An oil cylinder turns a reactor's locking ring by an arm, in which two of these parts, 84 mm apart between their middles, join a cross bar to a base plate on the ring's rim. Measured outward from the face of the base plate, which is 220 mm wide along the rim and 110 mm high, the bar's near edge lies at 91 mm and its far edge at 147 mm; the bar is 30 mm thick, level with the plate's middle, and runs along the rim past both parts. The cylinder's pin sits in the bar 193 mm to one side of the arm's middle and pushes toward that middle with up to 12.2 kN, 16 to 24° outward of the bar's line, in the dry air of a plant room, and 48 parts are needed a year.

The thrust runs across the pair, so the two ribs bend like the legs of a small portal. I cut them from 20 mm S355 plate, which welds to bar and base and needs no tooling for 48 a year.

A slot 32 mm wide and 43 deep, open outward, lets the bar slide in and be welded along both faces. Plate of 30 mm as rolled can be over 1 mm thicker, and a slot of 30 mm wouldn't take such a bar. Holes of 10 mm at the slot's inner corners let the bar's square edge reach the bottom. They also leave the weakest section, two prongs of 18 mm: 6.1 kN x 45 mm / (2 x 18 x 20² / 6 mm³) is about 115 MPa in bending. S355 leaves a good margin for the push and pull that the offset pin adds.

The rib is 96 mm high at its root, which leaves 7 mm of base plate above and below for the weld, and tapers to 70 mm at the tip.

The model, in CadQuery:

```python
"""Arm rib."""

import cadquery as cq

RING_OUT = 962
EAR_T = 30
BAR_GAP = EAR_T + 2  # takes plate as rolled
ARM_PIN = (1093, -193)
ARM_W = 56
ARM_BASE_T = 12
ARM_RIB_T = 20

slot = ARM_PIN[0] - ARM_W / 2 - RING_OUT - ARM_BASE_T
end = ARM_PIN[0] + 15 - RING_OUT - ARM_BASE_T
half = BAR_GAP / 2

result = (
    cq.Workplane("XY")
    .polyline([(0, -48), (end, -35), (end, -half), (slot, -half), (slot, half), (end, half), (end, 35), (0, 48)])
    .close()
    .extrude(ARM_RIB_T)
    .pushPoints([(slot, side * half) for side in (-1, 1)])
    .circle(10 / 2)
    .cutBlind(ARM_RIB_T)
)
```
